A 20 mm torch cable passes through the middle of a robot's roll drive, where the parts around it spin at up to 2,450 rpm. Keep the cable from touching them.

Distances are from the outer face of the drive's fixed cover, inward positive. The cover is 3 mm sheet with a 28.5 mm hole and four M3 threads on a 41 mm circle. A pulley and a hollow shaft, both with a 29 mm bore, spin from 5 to 75. Beyond them a slower shaft with a 36 mm bore begins at 73.

The cable slides a few centimetres and, from end to end, twists up to 370° each way as the arm moves. It is pulled through from the front when the torch is changed, so leave at least 24 mm clear. Outside the cover you have 80 mm across. One per robot, 400 a year.

Between the cable and a spinning 29 mm bore there is room only for a thin fixed sleeve. Mine is 28 mm outside and 25 inside: a 1.5 mm wall with 0.5 mm of air round it. Acetal lets the cable slide dry, and if the sleeve ever touches the shaft it does no harm to the steel.

It reaches to 82 mm, 7 mm past the end of the fast shaft, so the cable comes out into the wider, slower bore.

A 52 × 5 mm flange on the cover holds it by four M3 screws and keeps the long sleeve square. The mouth has a 2 mm chamfer for the cable. The bore's inner end is rounded to 0.5 mm, since the cable rubs there as it slides and twists, and a new one comes in from the front over that edge; a sharp corner would scrape its jacket. Beside the 0.5 mm chamfer outside, the round leaves 0.5 mm of the wall's end flat. I turn it from rod in one piece with the tailstock up, since a thin tube of this length would bend away from the tool, and drill the flange in a jig.

CAD program (CadQuery, mm):

```python
"""Cable liner. Its axis lies along X at Y = 0, Z = 130; the cover's outer face is at X = 22, and +X is inward."""

import cadquery as cq

CLEARANCE = {3: 3.4, 4: 4.5, 5: 5.5, 6: 6.6, 8: 9, 10: 11, 12: 13.5, 16: 18}
LEAD_IN = 0.5

ELBOW_RISE = 130
J4_UNIT_FLANGE = 9
COVER_THICK = 3
J4_SEAT_X = 84
CASE_X = (25, J4_SEAT_X - J4_UNIT_FLANGE)
LINER_D = 28
LINER_BORE = 25
LINER_FLANGE = 52
LINER_THICK = 5
LINER_END = 104
LINER_ROUND = 0.5  # on the bore's inner end, where the cable rubs
LINER_PCD = 41
LINER_SCREW = 3
BORE_CHAMFER = 2

cover_face = CASE_X[0] - COVER_THICK
liner_start = cover_face - LINER_THICK

# Half section as (x, radius), revolved about the liner's axis
profile = [
    (liner_start, LINER_BORE / 2 + BORE_CHAMFER),
    (liner_start, LINER_FLANGE / 2 - LEAD_IN),
    (liner_start + LEAD_IN, LINER_FLANGE / 2),
    (cover_face, LINER_FLANGE / 2),
    (cover_face, LINER_D / 2),
    (LINER_END - LEAD_IN, LINER_D / 2),
    (LINER_END, LINER_D / 2 - LEAD_IN),
    (LINER_END, LINER_BORE / 2),
    (liner_start + BORE_CHAMFER, LINER_BORE / 2),
]

liner = (
    cq.Workplane("XY", origin=(0, 0, ELBOW_RISE))
    .polyline(profile)
    .close()
    .revolve(360, (0, 0, 0), (1, 0, 0))
    .faces(">X")
    .edges(cq.selectors.RadiusNthSelector(0))
    .fillet(LINER_ROUND)
)

# The clearance holes for the screws into the cover
screw_holes = (
    cq.Workplane("YZ", origin=(liner_start, 0, ELBOW_RISE))
    .workplane(offset=-0.5)
    .polarArray(LINER_PCD / 2, 45, 360, 4)
    .circle(CLEARANCE[LINER_SCREW] / 2)
    .extrude(LINER_THICK + 1)
)

result = liner.cut(screw_holes)
```
